- Gives a pool cleaner's corner wheel its grip on wet tile, liner or concrete.
- Datum: the wheel's axis and its inner face.
- Wheel: PP rim, 82 mm diameter and 20 mm wide, with a bead 83.2 mm across and 1.6 mm wide round its middle.
- Next to it runs a brush with soft fins of 52.5 mm radius, which must reach at least 1 mm past the tread. The body's skirt comes to 46 mm from the axis, and the tread must stand at least 4 mm past that.
- Load: 75 N a wheel when the machine is set down full of water. Driving torque up to 1.8 N m at the motor's peak.
- Chlorine, sun and sand. The owner can replace it without glue.
- 80,000 a year.

Once fitted, the tread has to lie between 50 and 51.5 mm from the axis; I aim for 51. The tyre is EPDM, which takes chlorine and sun, and is held by its own stretch.

Its free bore is 79.8 mm, so the 82 mm rim stretches it by just under 3%. With a rubber modulus of about 4 MPa, the 4.6 by 20 mm band then pulls with 10 N. That presses on the rim with 64 N in all. Under water, rubber on smooth PP has a friction of only about 0.4, which holds about 1 N m. That is 0.8 N m short of the need, so a tyre with a plain bore can slip round its rim at the motor's peak. The bore therefore has six grooves across its width, 3 mm wide and 1.7 mm deep, each under one of the cross ribs, where the rubber is thickest. I ask the wheel's designer for six evenly spaced ribs to match, across the rim's whole width, 3 mm wide and 1.5 mm high; without them the tyre can still slip. They carry the whole 1.8 N m with about 7 N each, or 0.24 MPa on the rubber. The rim's bead bites into the bore between the grooves and keeps the tyre from walking off sideways.

Stretching takes the tread out by about 1 mm, so I mould it to a 50 mm radius. It has 36 cross ribs, 4.2 mm wide at the root and 2.2 mm at the tip, with gaps that let water and sand escape. The mould parts at half the width.

The part in build123d (millimetres):

```python
"""Tyre. Stretched by 3% onto its wheel, which takes its tread out by 1 mm; drawn free."""

from build123d import *

ROLLER_Z = 50
WHEEL_WIDTH = 20
HUB_R = 41
TYRE_FINS = 36
TYRE_STRETCH = 1.1
GROOVES, GROOVE_WIDTH, GROOVE_DEPTH = 6, 3, 1.7  # for the ribs on the wheel's rim, 3 wide and 1.5 high


def level(z):
    """Sketch plane for x and y."""
    return Plane.XY.offset(z)


def discs(plane, diameter, *centres):
    with BuildSketch(plane) as sketch:
        with Locations(*centres or [(0, 0)]):
            Circle(diameter / 2)
    return sketch.sketch


def spokes(plane, count, inner, outer, root, tip=None, start=0):
    """A ring of radial ribs or fins, root wide inside and tip wide outside."""
    with BuildSketch(plane) as sketch:
        with PolarLocations(0, count, start):
            Polygon((inner, -root / 2), (outer, -(tip or root) / 2), (outer, (tip or root) / 2), (inner, root / 2), align=None)
    return sketch.sketch


def pocket(sketch, depth):
    extrude(sketch, depth, mode=Mode.SUBTRACT)


with BuildPart() as tyre:
    extrude(discs(level(0), 2 * HUB_R + 7), WHEEL_WIDTH)
    extrude(spokes(level(0), TYRE_FINS, HUB_R + 3, ROLLER_Z, 4.2, 2.2), WHEEL_WIDTH)
    pocket(discs(level(0), 2 * (HUB_R - TYRE_STRETCH)), WHEEL_WIDTH)
    # Each groove lies under a cross rib
    pocket(spokes(level(0), GROOVES, HUB_R - TYRE_STRETCH - 1, HUB_R - TYRE_STRETCH + GROOVE_DEPTH, GROOVE_WIDTH), WHEEL_WIDTH)

result = tyre.part
```
